Under the round plywood seat of a stool, this part joins the board to a 22.2 mm steel post and lets the seat be taken off by hand. The board is flat, with four M6 threads on a 94 mm circle; the post's end bears in the part, and a groove 5 mm wide and 0.6 mm deep is centred 22.5 mm below that end for the 4 mm tip of an M8 hand screw, whose wings sweep a 33 mm circle and must turn clear of the seat. It takes 1,600 N centrally or 1,000 N acting 65 mm off the post's axis, and 50,000 are needed a year.

Plate, socket, ribs and screw boss in one piece call for pressure die casting at this volume; I use aluminium A380.

The off-centre load puts 65,000 N mm into the socket. It is 33 mm deep, so the post presses with roughly 65,000 / 32 = 2,000 N at each end, and the socket's wall is about 5 mm thick, but only 3.4 mm where the pocket passes the post's end. To push out a patch there 9 mm wide and 5 mm high, held at its top and sides alone, the post would have to shear 19 x 3.4 = 65 mm². That is 31 N/mm², and A380 yields in shear at about 90, so the thin spot holds. The bore is cut to 22.5 mm after casting, because a drafted hole would let the seat rock. This takes a flat-bottomed cutter: an ordinary drill's point, 6.8 mm long at this size, would break through the 4 mm floor.

A 120 mm plate, 4 mm thick with a raised rim, spreads the load on the plywood. Four ribs run down the socket at 45° to the screws, which leaves room for a driver.

The M8 boss sits 26.5 mm below the board: 4 mm of socket floor plus the groove's 22.5 mm. The wings then clear the board by 10 mm. A pocket from the board's side cores out the metal above the boss, to keep the walls even. Outer faces have 1° of draft.

The model, in CadQuery:

```python
"""Seat bracket. A ribbed die casting; the face that bears on the board is z = 0, and the post bears on the socket's floor."""

from math import cos, radians, sin, tan
import cadquery as cq

BOLT_D = 8
CORNER_R = 1.5
EDGE_R = 0.8
SCREW_HOLE = 6.6
SOCKET_D = 33
BRACKET_H = 37
SOCKET_BORE, LEAD_IN = 22.5, 1  # for the 7/8 inch post
PLATE_D, PLATE_T, RIM_W, RIM_H, DRAFT = 120, 4, 3, 2, 1
RIBS, RIB_T, RIB_TURN = 4, 3.5, 45
RIB_OUTLINE = [(12, 0), (12, -34), (18, -28), (19, -23), (54, -3), (54, 0)]  # above its run-out
BOSS_D, BOSS_R, BOSS_DROP = 16, 27, 26.5  # leaves a thumb's room between the wing screw's hub and the seat
POCKET_R, POCKET_W, POCKET_H, POCKET_DRAFT = 19, 9, 19, 2.5  # cores out the boss
FIXINGS, FIXING_R, FIXING_DRAFT = 4, 47, 5  # the cored holes widen toward the ribbed side, where their pins draw


def bracket_rib():
    depth = -min(z for _, z in RIB_OUTLINE)
    tip = RIB_T / 2
    root = tip + depth * tan(radians(DRAFT))
    outline = cq.Workplane("XZ").polyline(RIB_OUTLINE).close().extrude(PLATE_D / 2, both=True)
    return (
        cq.Workplane("YZ")
        .polyline([(-tip, -depth), (tip, -depth), (root, 0), (-root, 0)])
        .close()
        .extrude(PLATE_D / 2)
        .intersect(outline)
    )


def is_joint(edge):
    """Where the boss and the ribs run into the socket and the plate."""
    center = edge.Center()
    if edge.geomType() == "LINE":
        return abs(center.z + PLATE_T) < 1e-3
    return edge.geomType() != "CIRCLE" and center.x < BOSS_R - 1


machined = True

slope, r, rim = tan(radians(DRAFT)), PLATE_D / 2, PLATE_T + RIM_H

# boss, with a drafted end face
saddle_x = BOSS_D / 2 * cos(radians(DRAFT))
saddle_z = -BOSS_DROP - BOSS_D / 2 * sin(radians(DRAFT))
root = saddle_x - saddle_z * slope
boss_side = (
    cq.Workplane("XZ")
    .polyline([
        (0, 0),
        (BOSS_R + BOSS_DROP * slope, 0),
        (BOSS_R - (BRACKET_H - BOSS_DROP) * slope, -BRACKET_H),
        (0, -BRACKET_H),
    ])
    .close()
    .extrude(r, both=True)
)
boss = (
    cq.Workplane("YZ")
    .moveTo(-root, 0)
    .lineTo(root, 0)
    .lineTo(saddle_x, saddle_z)
    .threePointArc((0, -BOSS_DROP - BOSS_D / 2), (-saddle_x, saddle_z))
    .close()
    .extrude(r)
    .intersect(boss_side)
)

# plate and socket
section = (
    cq.Sketch()
    .polygon([
        (0, 0),
        (0, -BRACKET_H),
        (SOCKET_D / 2, -BRACKET_H),
        (SOCKET_D / 2 + (BRACKET_H - PLATE_T) * slope, -PLATE_T),
        (r - RIM_W - RIM_H, -PLATE_T),
        (r - RIM_W, -rim),
        (r - rim * slope, -rim),
        (r, 0),
        (0, 0),
    ])
    .vertices("(not <X) and (not >X)")
    .fillet(CORNER_R)
)
bracket = cq.Workplane("XZ").placeSketch(section).revolve(360, (0, 0, 0), (0, 1, 0))

bracket = bracket.union(boss)
rib = bracket_rib()
for i in range(RIBS):
    bracket = bracket.union(rib.rotate((0, 0, 0), (0, 0, 1), RIB_TURN + i * 360 / RIBS))
bracket = bracket.edges().filter(is_joint).fillet(EDGE_R)

# pocket
pocket = (
    cq.Workplane("YX", origin=(POCKET_R, 0, 0))
    .placeSketch(cq.Sketch().rect(POCKET_W, POCKET_W).vertices().fillet(POCKET_W / 4))
    .extrude(POCKET_H, taper=POCKET_DRAFT)
    .faces("<Z")
    .edges()
    .fillet(EDGE_R)
)
bracket = bracket.cut(pocket)

# fixing holes
fixings = (
    cq.Workplane("YX")
    .polarArray(FIXING_R, 0, 360, FIXINGS)
    .circle(SCREW_HOLE / 2)
    .extrude(PLATE_T, taper=-FIXING_DRAFT)
)
bracket = bracket.cut(fixings)

# socket's lead-in
lead_in = cq.Solid.makeCone(
    SOCKET_BORE / 2 + LEAD_IN, SOCKET_BORE / 2 - LEAD_IN, 2 * LEAD_IN, cq.Vector(0, 0, -BRACKET_H)
)
bracket = bracket.cut(cq.Workplane(obj=lead_in))

if machined:
    bore = (
        cq.Workplane("XY", origin=(0, 0, -BRACKET_H))
        .circle(SOCKET_BORE / 2)
        .extrude(BRACKET_H - PLATE_T)
    )
    bolt_hole = cq.Workplane("YZ", origin=(0, 0, -BOSS_DROP)).circle(BOLT_D / 2).extrude(2 * BOSS_R)
    bracket = bracket.cut(bore).cut(bolt_hole)

result = bracket
```
